- Lower of two parallel arms that guide a sprung, motor-driven wheel on a rescue robot. The damper acts on it.
- Datum: inner pin's axis, mid-length; the pins run along the robot.
- Inner 4 mm pin, between cheeks 78 mm apart. Outer 4 mm pin, 90 mm out, through a lug 28 mm wide, which stays upright and reaches 8 mm inboard of the pin.
- Damper eye, 7 mm wide on an M3 bolt: 64 mm out, 12 mm below the pins' line, 35 mm towards the nose. Its 16 mm spring seat starts 14 mm above the eye. The damper's upper eye is fixed to the robot, 42 mm out from the datum and 73 mm above it; bottomed, the damper is 71 mm long between its eyes.
- Swing: 15.5° down to 11.2° up, and 15.7° up if the damper bottoms.
- The motor stays level, its axis 30 mm below the outer pin. It is 36 mm across, with a 42 mm cap from 47 to 82 mm inboard of that pin.
- Worst loads: 350 N at the damper eye, 460 N pull along the arm, 380 N along the outer pin.
- Mud and grit; 120 a year, for both sides of the robot.

The motor rises into the arm as the wheel goes up. With the damper bottomed, the cap's top stands 13 mm above the pins' line. So the arm is a channel, open below, with its back 21 mm above the pins and a 4 mm web. Troughs cut for motor, cap and spring seat keep 2 mm free in that position.

The damper pushes 35 mm off centre, so 350 N twists the arm with 12 N m. The web ties the legs together against this, and the channel ends in a half round of 15 mm radius, which leaves no sharp notch.

The legs splay from the lug to the cheeks. The wide inner eyes resist the load along the pin.

The fork for the lug has its root 74 mm from the inner pin, and the root's chamfers end at 76 mm. At full droop the lug's corners pass these chamfers by at least 1.3 mm. A fork 2 mm shallower would leave only 0.2 mm, and sintered parts vary by about 0.3 mm. Between the root and the channel's half round 11 mm remain.

I put a damper clevis on each side, so one arm fits left and right. Sintered PA12 makes this shape in one piece. The 10 mm long eyes are reamed to 5.5 mm for plain bushes.

The part in build123d (millimetres):

```python
"""Lower arm. A channel whose legs splay, so that the motor rises between them."""

from math import acos, atan2, cos, degrees, hypot, radians, sin
from build123d import *

PIVOT_V = 93
LOWER_Z = 123
ARM = 90
EYE_D = 13
ARM_T = 12
LEG = 10
ARM_BACK, ARM_WEB, WEB_SPAN = 21, 4, (9, 70)  # the lower arm's back, above its pins
CHANNEL_END = 48  # the centre of the half round that closes the lower arm's channel
BUSH_D = 5.5
BUSH_T = 0.75
END_PLAY = 0.25
LUG_U = 14
CHEEK_U = 39
FORK_U = LUG_U + BUSH_T + END_PLAY
SPLAY_U = CHEEK_U - BUSH_T - END_PLAY
SHOCK_TOP, SHOCK_FOOT = (135, 196), (64, -12)  # the upper eye, out from the robot's centre line and up from the ground, like PIVOT_V and LOWER_Z of the inner pin; the lower eye, from the inner pin
SHOCK_EYE = 7
SHOCK_SHUT = 76
CLEVIS, EAR_T, EAR_D = SHOCK_EYE + 0.3, 5, 12  # each eye lies between two ears
SHOCK_U = CHEEK_U - CLEVIS / 2
SEAT_Z = 16
SPRING_SEAT_D = 16
SHOCK_SOLID, BUMP_ROOM = SHOCK_SHUT - 5, 2  # the piston bottoms; motor, cap and spring seat then still clear the lower arm by so much
CARRIER_PIN = (-30, 30)  # the lower outer pin, from the middle of the motor's face
SLEEVE_L = 38
CAN_D = 35.8
GEARBOX_L = 32.5
CAN_L = 57
CAN_END = -GEARBOX_L - CAN_L
CAP_D = 42
CAP_GRIP = 12.5
CAP_DEEP = 32.5
FLIP, OUTWARD, ALONG = Rot(180, 0, 0), Rot(-90, 0, 0), Rot(0, 90, 0)  # turn z to -z, to y and to x
LOW = (Align.CENTER, Align.CENTER, Align.MIN)
CUT = Mode.SUBTRACT


def shock_foot(angle):
    a, (along, off) = radians(angle), SHOCK_FOOT
    return PIVOT_V + along * cos(a) - off * sin(a), LOWER_Z + along * sin(a) + off * cos(a)


def shock_lean(angle):
    v, z = shock_foot(angle)
    return degrees(atan2(v - SHOCK_TOP[0], SHOCK_TOP[1] - z))


def angle_at(length):
    """The arms' angle at which the shock is so long."""
    top, foot = (SHOCK_TOP[0] - PIVOT_V, SHOCK_TOP[1] - LOWER_Z), SHOCK_FOOT
    between = acos((hypot(*top) ** 2 + hypot(*foot) ** 2 - length**2) / (2 * hypot(*top) * hypot(*foot)))
    return degrees(atan2(top[1], top[0]) - atan2(foot[1], foot[0]) - between)


def sketch(plane, corners, radius=0):
    with BuildSketch(plane) as flat:
        Polygon(*corners, align=None)
        if radius:
            fillet(flat.vertices(), radius)
    return flat.sketch


def box(x0, y0, x1, y1):
    return [(x0, y0), (x1, y0), (x1, y1), (x0, y1)]


def slab(plane, corners, t, radius=0, mode=Mode.ADD):
    extrude(sketch(plane, corners, radius), amount=t, dir=plane.z_dir, mode=mode)


def rod(frame, d, start, end, mode=Mode.ADD):
    with Locations(frame * Pos(0, 0, start)):
        Cylinder(d / 2, end - start, align=LOW, mode=mode)


def bore(frame, d, start, end, lead=0.4):
    """A through bore with a lead-in at each mouth."""
    rod(frame, d, start, end, CUT)
    with Locations(frame * Pos(0, 0, start), frame * Pos(0, 0, end) * FLIP):
        Cone(d / 2 + lead, d / 2, lead, align=LOW, mode=CUT)


def arm_eyes(at, inner):
    for start in (inner, -inner - LEG):
        rod(Pos(0, at) * ALONG, EYE_D, start, start + LEG)
        bore(Pos(0, at) * ALONG, BUSH_D, start, start + LEG)


(along, off), (start, end), outer, t = SHOCK_FOOT, WEB_SPAN, FORK_U + LEG, ARM_T / 2
inner, far, wall = CHEEK_U - CLEVIS, CHEEK_U + EAR_T, (along + 6.5, along + 15)
half = [(FORK_U, CHANNEL_END), (SPLAY_U - LEG, 14), (SPLAY_U - LEG, 0), (SPLAY_U, 0), (SPLAY_U, 16), (outer, 50), (outer, ARM), (FORK_U, ARM), (FORK_U, 76), (FORK_U - 2, 74)]  # the fork's root clears the upright lug at full droop
with BuildPart() as arm:
    slab(Plane.XY.offset(-t), half + [(-u, s) for u, s in half[::-1]], ARM_BACK + t)
    rod(Pos(0, CHANNEL_END), 2 * FORK_U, -t, ARM_BACK, CUT)
    slab(Plane.XY.offset(ARM_BACK - ARM_WEB), [(LEG / 2 - SPLAY_U, start), (SPLAY_U - LEG / 2, start), (FORK_U + 2, CHANNEL_END), (FORK_U + 2, end), (-FORK_U - 2, end), (-FORK_U - 2, CHANNEL_END)], ARM_WEB)
    slab(Plane.XY.offset(ARM_BACK - 2 * ARM_WEB), [(LEG / 2 - SPLAY_U, start), (SPLAY_U - LEG / 2, start), (outer, 32), (-outer, 32)], ARM_WEB)  # rib along the web's edge
    slab(Plane.XY.offset(-t), box(LEG - SPLAY_U, -20, SPLAY_U - LEG, start + 10), ARM_BACK + t, 10, CUT)
    slab(Plane.YZ.offset(-SPLAY_U), [(0, -t), (ARM, -t), (ARM, t), (end, ARM_BACK), (start, ARM_BACK), (0, t)], 2 * SPLAY_U, mode=Mode.INTERSECT)
    for s in (1, -1):  # a clevis for the shock on each side: one arm serves left and right
        slab(Plane.XZ.offset(-wall[1]), [(s * u, z) for u, z in ((20, -t), (outer - 2, 10), (outer, 10), (far, -3), (far, off - 6), (inner - 8, off - 6))], wall[1] - wall[0])
        slab(Plane.XZ.offset(-wall[0]), [(s * u, z) for u, z in ((inner - 8, off), (inner - 8, -t), (outer, 2), (inner, -t), (inner, off))], wall[0] - along + EAR_D / 2)
        for low, high in ((inner - 8, inner), (CHEEK_U, far)):
            rod(Pos(0, along, off) * Rot(0, s * 90, 0), EAR_D, low, high)
            slab(Plane.YZ.offset(min(s * low, s * high)), box(along, off - EAR_D / 2, wall[0], off + EAR_D / 2), high - low)
    rod(Pos(0, along, off) * ALONG, 3.2, -far, far, CUT)
    home = angle_at(SHOCK_SOLID)  # troughs for motor and cap, and scallops for the spring's seat, as they lie with the shock pressed home
    motor = Pos(0, ARM) * Rot(-home, 0, 0) * Pos(0, -CARRIER_PIN[0], -CARRIER_PIN[1]) * OUTWARD
    rod(motor, CAN_D + 2 * BUMP_ROOM, CAN_END, -SLEEVE_L, CUT)
    rod(motor * Pos(0, 0, CAN_END + CAP_GRIP), CAP_D + 2 * BUMP_ROOM, -CAP_DEEP, 2 * BUMP_ROOM, CUT)
    for s in (1, -1):
        rod(Pos(s * SHOCK_U, along, off) * Rot(shock_lean(home) - home, 0, 0), SPRING_SEAT_D + 2 * BUMP_ROOM, SEAT_Z - 2 - BUMP_ROOM, 2 * SEAT_Z, CUT)
    arm_eyes(0, SPLAY_U - LEG)
    arm_eyes(ARM, FORK_U)

result = arm.part
```
